Between a cold head's drive block and its motor sits one plate, 300 a year, that locates both and lets 7 g/s of helium at 8 bar through to cool the motor. Zero is the block's face, z points to the motor, y is up. The block is 108 mm wide and 115 mm high, from y = -58 to 57; 7 mm chamfers on its upright corners leave a flat face 94 mm wide, with an 80 mm bore 10.5 mm deep and M5 threads at (±43, ±46). Behind it lies a crank space 66 mm wide and 78 mm high. The motor is 90 mm across; its face sits at z = 24, with a 42 mm pilot and four M5 threads on a 29 mm radius at 45 degrees. A housing tube, 98 mm inside and 104 outside, seats at z = 12. Eight M5 tie bolts at (±45.3, ±35.4) and (±35.4, ±45.3) end in the plate and pull 1.8 kN each when the housing reaches 19 bar.

The motor shaft must line up with the block, so both spigots and the 42 mm pilot bore are turned on one axis. The material is 6061-T6, anodised with the seal faces masked.

The plate is 106 mm square and 12 mm thick. The tie bolts screw straight into it, with room for two diameters of thread, which aluminium needs. One spigot enters the block by 10 mm. The other fills the housing's bore and carries the motor's face. Each has a groove for a 2.5 mm O-ring and a lead-in.

Gas passes through two 10 mm holes, 30 mm above and below the centre. At the sides the wall of the crank space would partly cover them. The motor would cover them, so channels 14 mm wide and 4 mm deep lead outwards to the 4 mm gap around it. They stop 2 mm short of the O-ring groove.

CAD program (FreeCAD, mm):

```python
"""Motor plate."""

from math import copysign, cos, radians, sin, tan

import FreeCAD as App
import Part
from FreeCAD import Vector


def polar(r, *angles):
    return [(r * cos(radians(a)), r * sin(radians(a))) for a in angles]


def corners(u, v):
    return [(-u, -v), (u, -v), (u, v), (-u, v)]


CLEAR = {3: 3.4, 4: 4.5, 5: 5.5, 6: 6.6, 8: 9, 12: 13}
gland_w, gland_h = 3.4, 2  # radial groove for a 2.5 cord
spigot_play = 0.08
lead_l = 1.5
edge = 0.5
lead_h = lead_l * tan(radians(30))  # lead-in for O-rings
line_d = 10
plate_w, plate_t, plate_corner = 106, 12, 1
plate_screws = corners(43, 46)
register_d, register_l = 80, 10
pilot_d = 42
motor_seat = 12
motor_screws, return_holes, channel_w, channel_h = polar(29, 45, 135, 225, 315), polar(30, 90, 270), 14, 4
housing_bore, housing_groove = 98, 4.2
tie_bolts = [p for q in polar(57.5, 38, 52) for p in corners(*q)]


def rim(shape, d, z):
    return [
        e for e in shape.Edges
        if isinstance(e.Curve, Part.Circle)
        and abs(e.Curve.Radius - d / 2) < 1e-4
        and abs(e.Curve.Center.z - z) < 1e-4
    ]


def spigot(bore, root, tip, *grooves, play=spigot_play):
    """A spigot with a lead-in and O-ring grooves."""
    r, side = (bore - play) / 2, 1 if tip > root else -1
    groove_r, half_w = bore / 2 - gland_h, side * gland_w / 2
    points = [(0, root), (r, root)]
    for z in grooves:
        points += [(r, z - half_w), (groove_r, z - half_w), (groove_r, z + half_w), (r, z + half_w)]
    points += [(r, tip - side * lead_l), (r - lead_h, tip), (0, tip), (0, root)]
    section = Part.Face(Part.makePolygon([Vector(0, y, z) for y, z in points]))
    return section.revolve(Vector(0, 0, 0), Vector(0, 0, 1), 360)


def through(shape, d, places):
    bottom, length = -register_l - 1, register_l + back + 2
    return shape.cut([Part.makeCylinder(d / 2, length, Vector(x, y, bottom)) for x, y in places])


def channel(u, v):
    w = channel_w / 2
    a, b = Vector(u - w, v, back), Vector(u + w, v, back)
    end = Part.Arc(a, Vector(u, v - copysign(w, v), back), b).toShape()
    sides = Part.makePolygon([b, Vector(u + w, 2 * v, back), Vector(u - w, 2 * v, back), a])
    return Part.Face(Part.Wire([end] + sides.Edges)).extrude(Vector(0, 0, -channel_h))


back = plate_t + motor_seat
plate = Part.makeBox(plate_w, plate_w, plate_t, Vector(-plate_w / 2, -plate_w / 2, 0))
plate = plate.makeChamfer(plate_corner, [e for e in plate.Edges if e.BoundBox.ZLength > plate_t / 2])
p = plate.multiFuse([
    spigot(register_d, 0, -register_l, -register_l / 2),
    spigot(housing_bore, plate_t, back, plate_t + housing_groove),
]).removeSplitter()
p = through(p, pilot_d, [(0, 0)])
p = p.makeChamfer(edge, rim(p, pilot_d, back))
p = p.cut([channel(u, v) for u, v in return_holes])
p = through(p, line_d, return_holes)
p = through(p, CLEAR[5], plate_screws + motor_screws)
p = through(p, 5, tie_bolts)

result = p
Part.show(result)
```
